A swinging shutter in a water valve hangs on this pin. It beats several times a second for a whole pool season.

Distances count from the outer face where the pin enters:
- The first cheek is 5.6 mm thick, with a 4.32 mm hole that has a 0.5 mm lead-in.
- The chamber follows, 34.8 mm wide.
- The second cheek starts at 40.4 mm. Its 4.06 mm hole is blind and ends at 44.5 mm.
- The shutter is 34 mm wide at the pivot and rides on the pin by a slot 4.2 mm high.
- Both cheeks are hard plastic.

The shutter loads the pin with up to 25 N, spread over its width. The pin must not work loose, yet the owner must be able to draw it from outside with pliers. It lies in chlorinated water with sand. Needed: 30,000 a year.

Constant wetting in chlorinated water and a rubbing shutter call for stainless 316. At 30,000 a year the pin is cold-headed from wire, its knurl rolled, and then tumbled and passivated.

The shank is 4 mm, which leaves 0.2 mm for the shutter's slot. With 25 N spread over a span of 35 mm the moment is 25 × 35 / 8 = 109 N mm, or about 17 MPa in a 4 mm pin.

It is 44 mm long under the head, so it enters the blind hole by 3.6 mm and stops 0.5 mm short of its end. A 0.5 mm chamfer at the tip finds that hole.

Only the first cheek grips. A knurl of 4.4 mm, 4.5 mm long, bites 0.08 mm on diameter into its hole, all within the 5.6 mm of plastic. The head, 6.5 mm across and 2 mm thick, stops the pin at the face and stands proud for pliers.

The model, in build123d:

```python
"""Hammer pin. Knurled under its head, and pressed into the first cheek; the knurl is modelled as a plain band. Drawn by the head, it lets the shutter out, for a new one or to clear a jam. z = 0 is the outer face where the pin enters, and the shank runs toward -z"""

from build123d import *

LEAD_IN = 0.5
PIN_D, PIN_L, PIN_HEAD_D, PIN_HEAD_T = 4, 44, 6.5, 2
KNURL_D = 4.4
KNURL_L = 4.5


def outline(*points):
    """A face through the points, in the order given."""
    face = Face(Wire.make_polygon(points))
    return face if face.normal_at().Z > 0 else -face


def turned(*points):
    """A solid of revolution about z through (radius, z) points."""
    with BuildPart() as part:
        with BuildSketch(Plane.XZ):
            add(outline(*points))
        revolve(axis=Axis.Z)
    return part.part


PIN_PROFILE = ((0, -PIN_L), (PIN_D / 2 - LEAD_IN, -PIN_L), (PIN_D / 2, LEAD_IN - PIN_L), (PIN_D / 2, -KNURL_L - LEAD_IN), (KNURL_D / 2, -KNURL_L), (KNURL_D / 2, -0.2), (KNURL_D / 2 + 0.2, 0),
               (PIN_HEAD_D / 2 - 0.4, 0), (PIN_HEAD_D / 2, 0.4), (PIN_HEAD_D / 2, PIN_HEAD_T - LEAD_IN), (PIN_HEAD_D / 2 - LEAD_IN, PIN_HEAD_T), (0, PIN_HEAD_T))

with BuildPart() as pin:
    add(turned(*PIN_PROFILE))

result = pin.part
```
